- Job: locks a field robot to a tractor's carrier. The carrier lifts the robot from below; the lug only stops it sliding or jumping off.
- Datum: the underside of a roof rail, z = 0. The rail runs along y, is 40 mm wide and has a slot for M8 slot nuts on its centre line.
- The carrier's pin is 22 mm thick (ISO 730 category 1) and lies along y, 62 mm below the rail.
- The lug's outer face is y = 0. The rail is free from there to y = 100.
- Load: the full robot weighs 168 kg, two lugs share a 1 g jolt, so 825 N across the pin in any direction.
- Outdoors, with mud and road salt.
- 24 a year.

The pin hangs below the rail and the nuts sit in it, so an angle does the job: one leg flat on the rail, one leg down to the pin. I laser cut it from 6 mm S235 and bend it once, then paint it. Steel stands up to a loose pin hammering in its hole.

The hole is 22.5 mm, half a millimetre over the pin. In a lug 50 mm wide that leaves 13.75 mm of metal beside and below it.

Two 9 mm holes at 38 and 68 mm take the M8 bolts. The first stays clear of the bend, which has an 8 mm inside radius. A downward jolt bends the foot at that hole: 825 N × 35 mm over (50 − 9) × 6² / 6 = 246 mm³ gives 117 MPa, half the steel's yield. The lower corners are rounded to 24 mm, so nothing sharp sticks down.

The part in build123d (millimetres):

```python
"""Hitch lug. Hangs under a cross rail; z = 0 is the rail's underside."""

import math
from collections import namedtuple
from build123d import *

HITCH_T, HITCH_W, HITCH_DROP, HITCH_FOOT, HITCH_BOLTS = 6, 50, 62, 82, (38, 68)
HITCH_HOLE = 22.5
BLADE_R = 8
CLEAR = {3: 3.4, 4: 4.5, 5: 5.5, 6: 6.6, 8: 9, 10: 11}
Y = Vector(0, 1, 0)
Z = Vector(0, 0, 1)


def sin(angle):
    return math.sin(math.radians(angle))


def tan(angle):
    return math.tan(math.radians(angle))


def facing(point, way, across=None):
    """A place at the point whose z points that way."""
    return Location(Plane(origin=point, x_dir=across, z_dir=way))


Bore = namedtuple("Bore", "at way d depth tap tap_depth pitch blind ream sink", defaults=(0, 0, 0, False, False, 0))


def drilled(d, at, way, depth, **more):
    """A hole that starts at a face and runs that way."""
    return Bore(Vector(at), Vector(way), d, depth, **more)


def drill(holes):
    """Cuts the holes into the part in hand; threads are plain, at their major diameter."""
    for h in holes:
        wide, deep = (h.tap, h.tap_depth) if h.tap else (h.d, h.depth)
        half = [(0, -1), (h.sink / 2, -1), (h.sink / 2, 0), (wide / 2, (h.sink - wide) / 2)] if h.sink else [(0, -1), (wide / 2, -1)]
        if h.blind:
            half += [(wide / 2, deep)] + [(h.d / 2, deep), (h.d / 2, h.depth)] * bool(h.tap) + [(0, h.depth + 0.3 * h.d)]
        else:
            half += [(wide / 2, deep + 1), (0, deep + 1)]
        add(facing(h.at, h.way) * spun(half), mode=Mode.SUBTRACT)


def outline(points, plane=Plane.XY):
    """A face through corners (x, y) or (x, y, radius)."""
    at, edges, ends = [Vector(*p[:2]) for p in points], [], []
    for k, p in enumerate(points):
        back, on = (at[k - 1] - at[k]).normalized(), (at[(k + 1) % len(at)] - at[k]).normalized()
        radius, half = p[2] if len(p) > 2 else 0, back.get_angle(on) / 2
        ends.append((at[k] + back * radius / tan(half), at[k] + on * radius / tan(half)))
        if radius:
            edges.append(Edge.make_three_point_arc(ends[k][0], at[k] + (back + on).normalized() * (radius / sin(half) - radius), ends[k][1]))
    edges += [Edge.make_line(ends[k - 1][1], ends[k][0]) for k in range(len(at)) if (ends[k - 1][1] - ends[k][0]).length > 1e-6]
    face = Face(Wire(edges))
    return plane * (face if face.normal_at().Z > 0 else -face)


def folded(path, thick, radius, plane):
    """The section of a bent sheet. The path is one of its faces, and the metal lies to the left of it."""
    at = [Vector(*p) for p in path]
    ways = [(b - a).normalized() for a, b in zip(at, at[1:])]
    face, back = [], []
    for k, p in enumerate(at):
        a, b = ways[max(k - 1, 0)], ways[min(k, len(ways) - 1)]
        q, turn = p + Z.cross(a + b) * thick / (1 + a.dot(b)), a.cross(b).Z
        bent = abs(turn) > 1e-6
        face.append((p.X, p.Y, bent * (radius + thick * (turn > 0))))
        back.append((q.X, q.Y, bent * (radius + thick * (turn < 0))))
    return outline(face + back[::-1], plane)


def spun(half):
    """A solid of revolution about z from its half section (radius, z)."""
    return Solid.revolve(outline(half, Plane.XZ), 360, Axis.Z)


with BuildPart() as lug:
    extrude(folded([(HITCH_FOOT, 0), (0, 0), (0, -HITCH_DROP - HITCH_W / 2)], HITCH_T, BLADE_R, Plane.YZ), HITCH_W / 2, both=True)
    low = -HITCH_DROP - HITCH_W / 2
    extrude(outline([(-HITCH_W / 2, 1), (-HITCH_W / 2, low, 24), (HITCH_W / 2, low, 24), (HITCH_W / 2, 1)], Plane.XZ), HITCH_FOOT + 1, both=True, mode=Mode.INTERSECT)
    drill([drilled(HITCH_HOLE, (0, 0, -HITCH_DROP), Y, HITCH_T)] + [drilled(CLEAR[8], (0, y, 0), -Z, HITCH_T) for y in HITCH_BOLTS])

result = lug.part
```
